The disc carries eight BT30 holders in a tool magazine. Datum: axis and top face.

- Stations: radius 160, every 45 degrees. Holders enter from outside; their 46 mm flange lies 1.1 to 5.5 mm down and must be centred within 0.1 mm.
- Each station, measured from the holder's axis: two finger pivots (8 mm spigot 1.8 long, M6 screw) 36 mm inward, 25 to each side; two 4 mm pressed pins 50 inward, 25 to each side; a spring 12 mm thick and 40 long across the line 63 inward, its axis 2.9 up.
- Hub on top: 50 mm spigot, six M6 on 70, 6 mm dowel on that circle at 30 degrees.
- Home pin: M6, radius 135, -22.5 degrees.
- Station ring below: four M4, radius 68, from 22.5 degrees.

Guard radius 198.5. Tools 3 kg each, tilt 12 N m. Coolant. 300 a year.

I mill it from 12 mm 6061 plate and anodise it: light to turn, thick enough for M6 threads, and safe in coolant.

Each pocket is 46.2 mm wide, which gives the flange 0.1 mm on each side. Its round end is set 1.5 mm further in than the holder, so the straight sides do the centring and the bottom never touches. The disc is 344 mm across; the straight sides end 4.6 mm past the holder's axis, where corners rounded to 5 mm lead it in.

The springs reach 6 - 2.9 = 3.1 mm below the top face. A ring-shaped recess 4 mm deep, from 50 to 107 mm radius, makes room for all eight, and 14 mm holes between the stations drain it. The pivot threads have seats 8 mm across and 2.2 mm deep, so the bush spigots, not the screws, locate the fingers.

CAD program (FreeCAD, mm):

```python
"""Tool disc. Origin on its top face."""

import math
import FreeCAD as App
import Part
from FreeCAD import Vector

STATIONS = 8
STATION_R = 160
DISC_D = 344
DISC_T = 12
DISC_RECESS, DISC_RECESS_DEEP, DRAIN_D = (50, 107), 4, 14
POCKET_W, POCKET_SPARE = 46.2, 1.5  # its sides centre the BT30 flange, its bottom stays clear
HUB_SPIGOT = 50
HUB_CIRCLE = 70
DOWEL_ANGLE, DOWEL_L = 30, 16
PIVOT = (-36, 25)
BUSH_SEAT_D = 8
BUSH_SEAT_DEEP = 2.2
FINGER_PIN = (-50, 25)
FINGER_PIN_D = 4
RING_SCREW_R = 68
HOME_R = 135
HOME_ANGLE = -22.5
CLEAR = {3: 3.4, 4: 4.5, 5: 5.5, 6: 6.6, 8: 9}
REAM_STOCK, REAM_SPARE = 0.2, 0.6
POCKET_FILLET = 5
DOWN = Vector(0, 0, -1)


def polar(r, angle):
    return r * math.cos(math.radians(angle)), r * math.sin(math.radians(angle))


def circle(d, count, start=0):
    return [polar(d / 2, start + 360 * k / count) for k in range(count)]


def drilled(d, depth, points):
    return [Part.makeCylinder(d / 2, depth, Vector(x, y, 0), DOWN) for x, y in points]


def reamed(d, depth, points):
    """A blind fit; the drill goes a little deeper."""
    return drilled(d, depth, points) + drilled(d - REAM_STOCK, depth + REAM_SPARE, points)


HOME_AT = polar(HOME_R, HOME_ANGLE)
DOWEL_AT, RING_SCREWS = polar(HUB_CIRCLE / 2, DOWEL_ANGLE), circle(2 * RING_SCREW_R, 4, 180 / STATIONS)


def both_sides(point):
    return [point, (point[0], -point[1])]


def turned(x, y, angle):
    c, s = polar(1, angle)
    return x * c - y * s, x * s + y * c


def at_stations(points):
    return [turned(STATION_R + x, y, 360 * k / STATIONS) for k in range(STATIONS) for x, y in points]


def disc_outline():
    """The rim with its pockets, on the bottom face."""
    r, w, f = DISC_D / 2, POCKET_W / 2, POCKET_FILLET
    pocket_x = STATION_R - POCKET_SPARE
    # centre of the fillet between a pocket's side and the rim
    fy = w + f
    fx = math.sqrt((r - f) ** 2 - fy ** 2)
    rim_angle = math.degrees(math.atan2(fy, fx))
    rim_x, rim_y = polar(r, rim_angle)
    dx, dy = polar(f, (rim_angle - 90) / 2)
    mid_x, mid_y = fx + dx, fy + dy

    edges = []
    for k in range(STATIONS):
        angle = 360 * k / STATIONS

        def at(x, y):
            return Vector(*turned(x, y, angle), -DISC_T)

        next_rim = Vector(*turned(rim_x, -rim_y, angle + 360 / STATIONS), -DISC_T)
        rim_middle = Vector(*polar(r, angle + 180 / STATIONS), -DISC_T)
        edges += [
            Part.Arc(at(rim_x, -rim_y), at(mid_x, -mid_y), at(fx, -w)).toShape(),
            Part.LineSegment(at(fx, -w), at(pocket_x, -w)).toShape(),
            Part.Arc(at(pocket_x, -w), at(pocket_x - w, 0), at(pocket_x, w)).toShape(),
            Part.LineSegment(at(pocket_x, w), at(fx, w)).toShape(),
            Part.Arc(at(fx, w), at(mid_x, mid_y), at(rim_x, rim_y)).toShape(),
            Part.Arc(at(rim_x, rim_y), rim_middle, next_rim).toShape(),
        ]
    return Part.Face(Part.Wire(edges))


disc = disc_outline().extrude(Vector(0, 0, DISC_T))
disc = disc.cut(Part.makeCylinder(HUB_SPIGOT / 2, DISC_T, Vector(0, 0, 0), DOWN))

# room for the springs
recess = Part.makeCylinder(DISC_RECESS[1], DISC_RECESS_DEEP, Vector(0, 0, 0), DOWN)
recess = recess.cut(Part.makeCylinder(DISC_RECESS[0], DISC_RECESS_DEEP, Vector(0, 0, 0), DOWN))
disc = disc.cut(recess)

holes = drilled(DRAIN_D, DISC_T, circle(2 * (DISC_RECESS[1] - 10), STATIONS, 180 / STATIONS))
holes += drilled(6, DISC_T, at_stations(both_sides(PIVOT)))  # M6
holes += drilled(BUSH_SEAT_D, BUSH_SEAT_DEEP, at_stations(both_sides(PIVOT)))
holes += drilled(FINGER_PIN_D, DISC_T, at_stations(both_sides(FINGER_PIN)))
holes += drilled(CLEAR[6], DISC_T, circle(HUB_CIRCLE, 6))
holes += drilled(6, DISC_T, [HOME_AT])  # M6
holes += reamed(6, DOWEL_L / 2 + 0.5, [DOWEL_AT])
holes += drilled(4, DISC_T, RING_SCREWS)  # M4
disc = disc.cut(holes)

result = disc.removeSplitter()
Part.show(result)
```
